A power module needs a plate that carries its circuit and passes 480 W into a flat heat sink. Four M6 bolts on 93 x 48 mm hold it down, each pressing with 4.2 kN through a bush of 8.5 mm diameter that stands on the plate. The plate lies inside a plastic rim 2.7 mm deep, which must not touch the sink, with an opening of 104.8 x 59.8 mm and corners of 0.7 mm radius. Two ceramic tiles, each with a copper face of 33.5 x 51.5 mm, are soldered on top, 37.5 mm apart between centres; as they cool they pull the plate hollow toward the sink, by a lasting 0.1 to 0.2 mm. We need 50,000 a year.

Heat decides the material: copper, nickel-plated so that it solders well and doesn't tarnish. It must be half-hard. Each bush has a 0.15 mm chamfer at its foot, so it stands on a ring of 8.2 mm outside and 6.4 mm inside, 20.6 mm², and presses with 4200/20.6 = 204 MPa. Half-hard copper yields near 250 MPa; soft copper, at about 70 MPa, would be dented and the bolts would slacken. The plate is pierced, blanked and coined in a press. At 104.4 x 59.4 mm it has 0.2 mm of play all round in the rim, and its 1.5 mm corners clear the rim's tighter ones. Its thickness of 3 mm leaves it 0.3 mm proud of the rim, so that only metal meets the sink.

The holes are 6.4 mm for M6, which leaves 2.5 mm of metal to each edge. That is less than the plate's thickness, the usual least beside a pierced hole, so the holes must be pierced in the strip before the edge is cut. The punch then doesn't bulge the edge into the rim's play, and the bolts' 0.4 mm of play allows for a hole drawn slightly out of round.

A flat plate would end hollow under the chips once the tiles are soldered. So both faces are domed toward the sink at a radius of 4500 mm: 93²/(8 x 4500) = 0.24 mm along the bolts and 0.06 mm across them. The solder takes out part of this, and the bolts press the rest flat.

The part in CadQuery (millimetres):

```python
"""Baseplate. Pre-bowed: the substrates take out 0.1 to 0.2 of the bow as their solder cools, and the bolts press the rest onto the sink."""

from math import hypot, sqrt
import cadquery as cq

CASE_L, CASE_W = 106.4, 61.4
FIX_X, FIX_Y, FIX_D = 93, 48, 6.4
BUSH_D = 8.5
BASE_T, BASE_R, DOME_R = 3, 1.5, 4500  # pre-bow of 0.24 along the bolts and 0.06 across them
RIM = 0.8
BASE_PLAY = 0.2
BODY_L = 80
BASE_L, BASE_W = CASE_L - 2 * (RIM + BASE_PLAY), CASE_W - 2 * (RIM + BASE_PLAY)
DISH_Z = BASE_T - (hypot(FIX_X, FIX_Y) + BUSH_D) ** 2 / (8 * DOME_R)
FIXINGS = [(x * FIX_X / 2, y * FIX_Y / 2) for x in (-1, 1) for y in (-1, 1)]


def plate(length, width, thickness, radius):
    return (
        cq.Workplane("XY")
        .box(length, width, thickness, centered=(True, True, False))
        .edges("|Z")
        .fillet(radius)
    )


def dished(z, thickness):
    """A round slab, wider than the module, that is domed toward the heat sink; z is the middle of its underside."""
    rise = BODY_L**2 / (2 * DOME_R)
    radius = DOME_R + rise / 2
    half_rise = radius - sqrt(radius**2 - (BODY_L / 2) ** 2)  # height of the arc halfway out
    top = z + thickness
    return (
        cq.Workplane("XZ")
        .moveTo(0, z)
        .threePointArc((BODY_L / 2, z + half_rise), (BODY_L, z + rise))
        .lineTo(BODY_L, top + rise)
        .threePointArc((BODY_L / 2, top + half_rise), (0, top))
        .close()
        .revolve(360, (0, 0, 0), (0, 1, 0))
    )


# Drawn with its whole bow, as it leaves the press
base = (
    plate(BASE_L, BASE_W, 3 * BASE_T, BASE_R)
    .translate((0, 0, -BASE_T))
    .faces(">Z")
    .workplane(origin=(0, 0, 0))
    .pushPoints(FIXINGS)
    .hole(FIX_D)
    .intersect(dished(DISH_Z - BASE_T, BASE_T))
)

result = base
```
